- Terminal for the machine's earth wire inside a steel switch box. It also joins that wire to the box and to the lead from the duct's earth contact.
- Wire: copper, 14 to 8 AWG, clamped by an M6 set screw. The electrician works from the open front of the box.
- Mounting: flat on a bare spot of the side wall, on two M5 screws 50 mm apart in a vertical line, which come through from outside. The screws are 20 mm long and pass a 1.5 mm wall; a washer (9 across, 1 mm thick) and nut (4.7 mm) go on each, over a ring terminal (1 mm) on the upper one.
- Room: the box's front edge is 18.5 mm in front of the screws' line, and the screw end must stay behind it.
- Dry to slightly damp air. The joint must stay sound for years without retightening.
- 1,000 a year, one in each box.

A length of 20 x 10 mm 6061-T6 flat bar, sawn to 64 mm, drilled and tapped, needs no tool of its own. The bar is bare, so joint compound must keep oxide out of the joints with copper wire and bare steel.

The thickness comes from the screws: 1.5 mm wall, 10 mm bar, ring, washer and nut add up to 18.2 mm of the 20 mm available. The end holes are 5.5 mm and lie 7 mm from the ends, so a 9 mm washer sits fully on the bar.

The wire goes into an 8 mm bore that runs through the thickness towards the wall. This also takes wire thicker than 8 AWG. The set screw enters from the front edge, where a key reaches it with the box open.

The bore lies 4 mm off the middle, away from that edge. This leaves 10 mm of metal for the M6 thread, ten turns in soft aluminium, and 2 mm behind the wire.

The model, in build123d:

```python
"""Earth bar. It lies on a bare spot of the wall, and takes the load's earth wire, 14 to 2 AWG.

Drawn lying down: x is up in the box, +y faces its open front, and z = 0 is the wall's inner face."""

from build123d import *

EARTH_BAR_PITCH = 50
EARTH_BAR_L, EARTH_BAR_W, EARTH_BAR_T, EARTH_BORE, WIRE_BORE = 64, 20, 10, -4, 8
CLEAR_M5 = 5.5
LOW = (Align.CENTER, Align.CENTER, Align.MIN)

with BuildPart() as bar:
    Box(EARTH_BAR_L, EARTH_BAR_W, EARTH_BAR_T, align=LOW)
    with GridLocations(EARTH_BAR_PITCH, 0, 2, 1):
        Hole(CLEAR_M5 / 2)
    with Locations((0, EARTH_BORE)):
        Hole(WIRE_BORE / 2)
    with Locations(Plane.ZX.offset(EARTH_BAR_W / 2)), Locations((EARTH_BAR_T / 2, 0)):
        Hole(3, EARTH_BAR_W / 2 - EARTH_BORE)

result = bar.part
```
